Carries a chiller's tank above valves and hoses. In mm: x from the case's middle, y forward from its rear face, z from the floor.
- Tank body 230 × 172, corner radius 26, flaring 4 outward under its rim; centred x 0, y 307. A gasket under the rim rests at z 320; metal must not touch the tank
- Ten M4 lid screws: x ±126, y 262 and 352; x 0 and ±75, y 210 and 404
- Rear posts, M5: x ±126, y 193
- Front wall at y 459, M4: x ±45, z 333
- Condenser stays at y 180, M4: x ±109.6, z 306
- Cable ties: x −85, y 180, z 242 and 306; x 5, y 192
- Capillary grommet, 22 hole: x 100, y 432
- Air must rise to the pump motor
- Load 100 N; glycol spills
- Case sides x ±137; 1,500 yearly

This is a shelf with a large hole, held at its ends. I cut it by laser from 1.5 mm stainless 304, which bears spilled glycol, and fold it; that needs no press tool.

The opening is 238 × 180 mm, 4 mm clear of the tank's upright wall and 2 mm of its flare, so the tank rests on the gasket alone.

Beside the opening the sheet is just 17.5 mm wide, so the sides turn down 15 mm. Each side bears 50 N over 266 mm: 50 × 266/8 = 1,700 N·mm, or about 20 MPa at a lid screw's hole, without counting the lid's stiffness.

The rear edge turns down 24 mm to meet the condenser stays. The front edge turns up 24 mm to the wall's screws at z 333. Holes of 5.4 mm take clinch nuts for lid and stays, since 1.5 mm sheet holds only two turns of an M4 thread.

A 20 mm wide tongue hangs from the rear edge to z 232 and carries the lower cable tie. Three 50 × 18 mm slots near the front let air up to the motor.

CAD program (build123d, mm):

```python
"""Deck. The origin is the tank's middle at the sheet's top face: x 0, y 307, z 320 in the brief."""

from build123d import *

SKIN = 1
PLATE = 1.5
WALL_Y = 460
FRAME_X = 136.5
M4_CLEAR = 4.5
M5_CLEAR = 5.5
CLINCH_4 = 5.4
TANK_Y = 307
TANK = (228, 170)
TANK_R = 25
DIE_R = 4
LID_Z = 325
SQUEEZED = 2
RIM_Z = LID_Z - SQUEEZED
DECK_Z, DECK_Y = RIM_Z - SKIN - SQUEEZED, 180
DECK_POSTS, DECK_SCREWS = [(-126, 193), (126, 193)], [(-45, 333), (45, 333)]
DECK_VENTS, DECK_VENT = [(x, 430) for x in (-98, -40, 18)], (50, 18)  # cooling air for the pump motor
LID_SCREWS = [(x, y) for x in (-126, 126) for y in (-45, 45)] + [(x, y) for x in (-75, 0, 75) for y in (-97, 97)]
FIN_T = 0.15
FIN_PITCH = 2.1
FINS = 91
PACK_X = ((FINS - 1) * FIN_PITCH + FIN_T) / 2
SHROUD_X = PACK_X + 2 * SKIN
STAY_Z = 306
STAY_HOLE = 13
STAY_NUTS = [(s * (SHROUD_X + STAY_HOLE), STAY_Z) for s in (-1, 1)]
TRUNK_X = -85
TRUNK_TIES = (242, STAY_Z)
TONGUE_W = 20
DECK_GROMMET = (100, 432)
GROMMET_HOLE = 22
DECK_TIE = (5, 192)
CUT = Mode.SUBTRACT
LOW = (Align.CENTER, Align.CENTER, Align.MIN)
X, Y, Z = Vector(1, 0, 0), Vector(0, 1, 0), Vector(0, 0, 1)


def block(size, z0, z1, mode=Mode.ADD):
    with Locations((0, 0, z0)):
        Box(*size, z1 - z0, align=LOW, mode=mode)


def holes(d, places, plane=Plane.XY, reach=3):
    with Locations(plane), Locations(*places):
        Cylinder(d / 2, 2 * reach, mode=CUT)


def fold(edge, out, up, width, height, t):
    """A right-angle flange, inside radius t; edge is the middle of its outside corner."""
    with BuildPart() as flange:
        with BuildSketch(Plane(edge, x_dir=out, z_dir=out.cross(up))):
            with Locations((-2 * t, 2 * t)):
                Circle(2 * t)
                Circle(t, mode=CUT)
                Rectangle(2 * t, 2 * t, align=(Align.MIN, Align.MAX), mode=Mode.INTERSECT)
            with Locations((0, 2 * t)):
                Rectangle(t, height - 2 * t, align=(Align.MAX, Align.MIN))
        extrude(amount=width / 2, both=True)
    add(flange.part)


def patch(u0, u1, v0, v1, mode=Mode.ADD):
    with Locations((u0, v0)):
        Rectangle(u1 - u0, v1 - v0, align=Align.MIN, mode=mode)


def tank_outline(grow, mode=Mode.ADD):
    RectangleRounded(TANK[0] + 2 * grow, TANK[1] + 2 * grow, TANK_R + grow, mode=mode)


front, rear = WALL_Y - SKIN - TANK_Y, DECK_Y - TANK_Y
with BuildPart() as deck:
    with BuildSketch():
        patch(2 * PLATE - FRAME_X, FRAME_X - 2 * PLATE, rear + 2 * PLATE, front - 2 * PLATE)
        tank_outline(SKIN + DIE_R, CUT)
        with Locations((0, -TANK_Y)), Locations(*DECK_VENTS):
            SlotOverall(*DECK_VENT, mode=CUT)
    extrude(amount=-PLATE)
    for s in (-1, 1):
        fold((s * FRAME_X, (front + rear) / 2, 0), X * s, -Z, front - rear - 4 * PLATE, 15, PLATE)
    fold((0, rear, 0), -Y, -Z, 250, 24, PLATE)
    fold((0, front, -PLATE), Y, Z, 260, 24, PLATE)
    with Locations((TRUNK_X, rear + PLATE / 2)):  # a tongue holds the rising cables off compressor and fan
        block((TONGUE_W, PLATE), TRUNK_TIES[0] - TONGUE_W / 2 - DECK_Z, -2 * PLATE)
    holes(M4_CLEAR, [(z - DECK_Z, TRUNK_X) for z in TRUNK_TIES], Plane.ZX.offset(rear))
    holes(M4_CLEAR, [DECK_TIE], Pos(0, -TANK_Y))
    holes(CLINCH_4, LID_SCREWS)
    holes(M5_CLEAR, DECK_POSTS, Pos(0, -TANK_Y))
    holes(GROMMET_HOLE, [DECK_GROMMET], Pos(0, -TANK_Y))
    holes(M4_CLEAR, [(z - DECK_Z, x) for x, z in DECK_SCREWS], Plane.ZX.offset(front))
    holes(CLINCH_4, [(z - DECK_Z, x) for x, z in STAY_NUTS], Plane.ZX.offset(rear))

result = deck.part
```
